The smaller pivots of a demolition robot, in its legs and tool linkage, swing slowly under high load. Each pivot has a steel boss with a replaceable bearing at either end.

- Boss bore: 32 mm. Boss length: 77 or 97 mm, with a grease nipple between the two bearings.
- Pin: hardened and ground, 24.94 mm in diameter.
- The fork's cheeks stand 2.5 mm from each end face of the boss, and the bearing must also take their side thrust.
- Running play on the pin: 0.06 mm once fitted.
- Load: up to 35 kN on a pivot, shared by its two bearings.
- Concrete dust and water; greased by hand.
- Quantity: 2,400 a year.

Slow swinging under load with hand greasing suits a plain bronze bush; needle rollers would mark the pin under a breaker's blows. I turn it from phosphor bronze tube.

It is 32.07 mm outside, which gives 0.07 mm of grip in the boss. Pressing it in closes the bore by about 0.05 mm, so I turn the bore to 25.05 mm. It ends at 25.00 mm, with the 0.06 mm of play asked for.

The body enters the boss by 20 mm. With its flange that makes a bore about 21.5 mm long, and 17,500 / (25 × 21.5) gives 33 MPa. Two bodies take 40 mm of the shorter boss and leave 37 mm between them for grease.

A 2 mm flange, 40 mm across, takes the thrust and leaves 0.5 mm to the cheek on each side. A small taper at the inner end starts the bush straight.

The part in build123d (millimetres):

```python
"""Link bush."""

from functools import cache
from build123d import *

BIG_PIN = 30
SMALL_PIN = 25
SMALL_SEAT = 32
BUSH_GRIP = 0.07
BUSH_LENGTHS = {BIG_PIN: 28, SMALL_PIN: 20}
BUSH_FLANGE = 2
BUSH_SHRINK = 0.05  # by which the bore closes when the bush is pressed in


def half_section(*points):
    """The half section (radius, z) of a round piece."""
    return Plane.XZ * Face(Wire.make_polygon(points))


def bush(bore, seat):
    """A flanged bush; the flange, on z = 0, takes the thrust."""
    r, out, length = (bore + BUSH_SHRINK) / 2, (seat + BUSH_GRIP) / 2, BUSH_LENGTHS[bore]
    with BuildPart() as part:
        revolve(half_section((r + 0.5, BUSH_FLANGE), (out + 4, BUSH_FLANGE), (out + 4, 0), (out, 0), (out, 1 - length), (out - 0.5, -length), (r, -length), (r, BUSH_FLANGE - 0.5)), Axis.Z)
    return part.part


@cache
def make_link_bush():
    return bush(SMALL_PIN, SMALL_SEAT)


result = make_link_bush()
```
